We need the right-hand finger of a bar gripper, 60 a year. It holds round bar of 14 to 28 mm, running fore and aft, against a flat toothed face on the other finger.

Datum: the jaw's top face, its fore-and-aft middle, and the gripper's centre with the jaws open. The flat face is then 7 mm left of centre, and each jaw closes 12.7 mm. The bar's axis is 67 mm up.

Two hardened toothed inserts, 20 x 20 x 10 mm with one M4 screw each, do the gripping. They are centred 24 mm in front of the middle and must be replaceable.

The jaw has a tenon 11.85 mm wide, 3 mm high and 41.5 mm long, from 44.7 to 86.2 mm right of centre, and M8 threads 58.2 and 76.7 mm right of centre, with 18 mm washers. The finger must shift at least 10 mm toward the centre.

Loads at the bar: 710 N outward, or 640 N along it. Room: 120 mm right of centre, 110 mm up.

The two inserts stand at 45° and form a V, which centres any bar at the same height. The V's corner is 31.2 mm right of centre, 38.2 mm from the flat face. Bar of radius r fills 2.41 r of that, so the open jaws take 31 mm. Closed, 12.8 mm is left, enough for the 14 mm bar.

The finger is an L milled from a block of 42CrMo4. Its upright, 35 x 25 mm, stands in front of the foot, where the inserts must be. A ridge between the two seats locates the inserts' inner edges. The M4 holes are drilled right through.

The foot is 29 mm wide and 20 mm thick. Its 9 mm slot lets the finger move 14 mm inward, while a 12 mm groove in the sole keeps it from twisting on the tenon. The outward load bends the foot with 710 × 0.067 = 48 N m. Beside the slot about 20 x 20 mm of steel remains, stressed to some 40 MPa.

The model, in CadQuery:

```python
"""Vee finger. Origin on the jaw's top face, at its fore-and-aft middle, under the finger's inner face: 19.5 mm right of the gripper's centre with the jaws open.

JAW_X, TENON_X and FINGER_SCREW_X are measured from the gripper's centre with the jaw closed, so they are 12.7 mm less than with it open.
"""

from math import cos, radians, sin
import cadquery as cq

BACK = (0, 1, 0)
SIDES = (-1, 1)

TAP_DRILL = {4: 3.3}
LEAD_IN = 0.5
HEAD_L = 147
JAW_X = (0.5, HEAD_L / 2)
TENON_W = 12
TENON_H = 3
TENON_X = (32, JAW_X[1])
FINGER_SCREW_X = (45.5, 64)
FINGER_H, FINGER_Y, FINGER_R = 92.5, (-34, -9), 1
FOOT_W, FOOT_T, FOOT_FILLET = 29, 20, 5.5
VEE_W = 35
VEE_FOOT_L = 91.5
FOOT_SLOT_W, FOOT_SLOT_L = 9, 41
VEE_SLOT_X = 51
FOOT_GROOVE_DEPTH = TENON_H + 0.3  # the jaw's tenon runs in it as far as the screws run in the slot
FOOT_GROOVE_L = FOOT_SLOT_L - (FINGER_SCREW_X[1] - FINGER_SCREW_X[0]) + TENON_X[1] - TENON_X[0]
FOOT_GROOVE_SHIFT = (sum(TENON_X) - sum(FINGER_SCREW_X)) / 2
GRIP_Z = 67
INSERT_W = 20
INSERT_T = 10
INSERT_Y = FINGER_Y[0] + INSERT_W / 2
SEAT_W = INSERT_W + 0.1
VEE_SEAT_X, VEE_ANGLE = 11.6, 45
VEE_NORMALS = [(-cos(radians(VEE_ANGLE)), 0, -s * sin(radians(VEE_ANGLE))) for s in SIDES]
VEE_SEATS = [(VEE_SEAT_X, INSERT_Y, GRIP_Z + s * SEAT_W * sin(radians(VEE_ANGLE))) for s in SIDES]
VEE_THREAD_D, VEE_THREAD_DEPTH = 4, 10
VEE_DRILL_DEPTHS = (36, 19)
VEE_TOOLING_HOLE_D, VEE_TOOLING_HOLE_AT = 3.5, (22.5, FINGER_Y[0], GRIP_Z - 1)


def finger_blank(width, foot, slot_x):
    """An upright that stands in front of a slotted foot, with a groove in its sole."""
    blank = (
        cq.Workplane("XZ", origin=(0, FINGER_Y[0], 0))
        .polyline([(0, 0), (foot, 0), (foot, FOOT_T), (width, FOOT_T), (width, FINGER_H), (0, FINGER_H)])
        .close()
        .extrude(-(FOOT_W / 2 - FINGER_Y[0]))
    )
    blank = blank.edges("|Y").edges("<X or >X or >Z").fillet(FINGER_R)
    inner_corner = cq.selectors.NearestToPointSelector((width, (FINGER_Y[0] + FOOT_W / 2) / 2, FOOT_T))
    blank = blank.edges("|Y").edges(inner_corner).fillet(FOOT_FILLET)

    behind_upright = cq.Workplane(origin=(0, FINGER_Y[1], FOOT_T)).box(
        4 * foot, FOOT_W, FINGER_H, centered=(True, False, False)
    )
    before_foot = cq.Workplane(origin=(width, -1.5 * FOOT_W, 0)).box(foot, FOOT_W, FINGER_H, centered=False)
    slot = cq.Workplane(origin=(slot_x, 0, 0)).slot2D(FOOT_SLOT_L + FOOT_SLOT_W, FOOT_SLOT_W).extrude(FOOT_T)
    keyway = (
        cq.Workplane(origin=(slot_x + FOOT_GROOVE_SHIFT, 0, 0))
        .slot2D(FOOT_GROOVE_L + TENON_W, TENON_W)
        .extrude(FOOT_GROOVE_DEPTH)
    )
    blank = blank.cut(behind_upright).cut(before_foot).cut(slot).cut(keyway)

    groove_x = slot_x + FOOT_GROOVE_SHIFT
    reach = (FOOT_GROOVE_L + TENON_W) / 2 + 1
    groove_mouth = cq.selectors.BoxSelector(
        (groove_x - reach, -TENON_W / 2 - 1, -1), (groove_x + reach, TENON_W / 2 + 1, 1)
    )
    return blank.faces("<Z").edges(groove_mouth).chamfer(LEAD_IN)


part = finger_blank(VEE_W, VEE_FOOT_L, VEE_SLOT_X)

for seat, normal, run in zip(VEE_SEATS, VEE_NORMALS, VEE_DRILL_DEPTHS):
    plane = cq.Plane(origin=seat, xDir=BACK, normal=normal)
    insert_seat = cq.Workplane(plane).box(2 * FOOT_W, SEAT_W, INSERT_T + INSERT_W, centered=(True, True, False))
    thread = cq.Workplane(plane).circle(VEE_THREAD_D / 2).extrude(-VEE_THREAD_DEPTH)
    drilling = cq.Workplane(plane).circle(TAP_DRILL[VEE_THREAD_D] / 2).extrude(-run)
    part = part.cut(insert_seat).cut(thread).cut(drilling)

tooling_hole = (
    cq.Workplane("XZ", origin=VEE_TOOLING_HOLE_AT)
    .circle(VEE_TOOLING_HOLE_D / 2)
    .extrude(-(FINGER_Y[1] - FINGER_Y[0]))
)

result = part.cut(tooling_hole)
```
